- Job: a stop on a turning toy axle that keeps it from dropping out of its frame.
- Axle: cross-shaped, 4.75 mm across, ribs 1.8 mm.
- Datum: the frame's face, square to the axle. The stop runs against it at up to 115 rpm, round a hole whose counterbore is 6.2 mm wide.
- In the tightest place the axle ends 3.95 mm above that face, and a pulley turns beside it, its edge 4.0 mm from the axle's centre.
- The end away from the frame should lock with the building system's toothed connectors: a ring of 16 teeth, 0.55 mm high.
- Endwise pull: 2 N, when the toy is lifted by the shaft.
- Pushed on by a child with less than 30 N.
- Needed: 300,000 a year.

Room decides this one. With 3.95 mm of axle and a pulley 4.0 mm away, I make it 3.85 mm long over its teeth and 7.4 mm across, which clears the pulley by 0.3 mm.

The face toward the frame is flat, to run on it. The other carries the 16 teeth, on a ring that starts outside the bore so that the axle can pass. Between the two flanges the body narrows to 6.6 mm, which gives a fingernail something to pull on.

The cross bore pinches the axle by 0.025 mm on a 0.5 mm land. The piece is too short for useful spring slits, so it grips harder than a slit one would: about 15 N by estimate, well over the 2 N pull and under the 30 N limit.

It is ABS, injection moulded. The mould parts along the axis because of the waist, and a slide forms the teeth.

The model, in build123d:

```python
"""Half bush. The axle runs along z; the flat face toward the frame lies at z = -1.95, and the teeth point to +z."""

import math
from functools import cache
from build123d import *

M = 8.0  # module: pitch of studs and holes
DRAFT = 0.6
AXLE_D, AXLE_RIB, AXLE_END = 4.75, 1.8, 0.6
CROSS_GRIP, CROSS_LAND = 0.025, 0.5  # a cross bore pinches the ribs' tips on one short land, and slides with 7 to 25 N; the kit's tools hold 0.01
CROSS_D, CROSS_RIB, LEAD_IN = AXLE_D - CROSS_GRIP, AXLE_RIB + 0.02, 0.3
THIN = 3.9
FLANGE_D = 7.4
WAIST_D = 6.6  # leaves a wall that fills over the ribs of the cross bore
FACE_TEETH, FACE_TOOTH_H = 16, 0.6  # the height includes 0.05 of room at the teeth's tips
UP = (Align.CENTER, Align.CENTER, Align.MIN)
CUT = Mode.SUBTRACT


def polar(r, degrees):
    return r * math.cos(math.radians(degrees)), r * math.sin(math.radians(degrees))


def outline(points):
    with BuildSketch() as sketch:
        with BuildLine():
            Polyline(*points, close=True)
        make_face()
    return sketch.sketch


def turned(points):
    """The solid of revolution of an (r, z) profile."""
    with BuildPart() as solid:
        with BuildSketch(Plane.XZ):
            add(outline(points))
        revolve(axis=Axis.Z)
    return solid.part


@cache
def cross_socket(depth, land=AXLE_END + 2 * CROSS_LAND, d=CROSS_D):
    """Cutter for a cross bore from its land at z = 0 to its mouth, which has a lead-in; in a blind bore the land reaches past the axle's round end."""
    r, flank, draft = d / 2, CROSS_RIB / 2, (depth - land) * math.tan(math.radians(DRAFT))
    side = [(flank, 0), (flank, land), (flank + draft, depth)]
    with BuildPart() as bore:
        with BuildSketch(Plane.XZ, Plane.YZ):
            add(outline(side + [(-x, z) for x, z in side[::-1]]))
        extrude(amount=M / 2, both=True)
        add(turned([(0, 0), (r, 0), (r, land), (r + draft, depth), (0, depth)]), mode=Mode.INTERSECT)
        with Locations(Location((0, 0, depth), (180, 0, 0))):
            Cone(1.3 + 2 * LEAD_IN, 1.0, 3 * LEAD_IN, align=UP)
    return bore.part


@cache
def cross_hole(length, d=CROSS_D):
    """Cutter for a cross bore right through, with its land at the origin."""
    with BuildPart() as bore:
        with Locations(Rotation(0, 0, 0), Rotation(180, 0, 0)):
            add(cross_socket(length / 2, CROSS_LAND / 2, d))
    return bore.part


@cache
def face_teeth(inner, outer):
    """A ring of teeth about z = 0 that meshes with its own flipped copy."""
    step = 360 / FACE_TEETH
    with BuildPart() as teeth:
        for z, share in ((-FACE_TOOTH_H / 2, 0.32), (FACE_TOOTH_H / 2 - 0.05, 0.16)):
            with BuildSketch(Plane.XY.offset(z)):
                add(outline([polar(r, step * (0.25 + way * share)) for r, way in ((inner, -1), (outer, -1), (outer, 1), (inner, 1))]))
        tooth = loft(ruled=True, mode=Mode.PRIVATE)
        with PolarLocations(0, FACE_TEETH):
            add(tooth)
    return teeth.part


r, waist, end, top = FLANGE_D / 2, WAIST_D / 2, THIN / 2, THIN / 2 - FACE_TOOTH_H
with BuildPart() as part:
    add(turned([(0, -end), (r, -end), (r, 0.9 - end), (waist, -0.5), (waist, -0.1), (r, top - 0.9), (r, top), (0, top)]))
    with Locations((0, 0, top + FACE_TOOTH_H / 2)):
        add(face_teeth(CROSS_D / 2 + 0.2, r - 0.05))
    with Locations((0, 0, -FACE_TOOTH_H / 2)):
        add(cross_hole(THIN - FACE_TOOTH_H), mode=CUT)

result = part.part
```
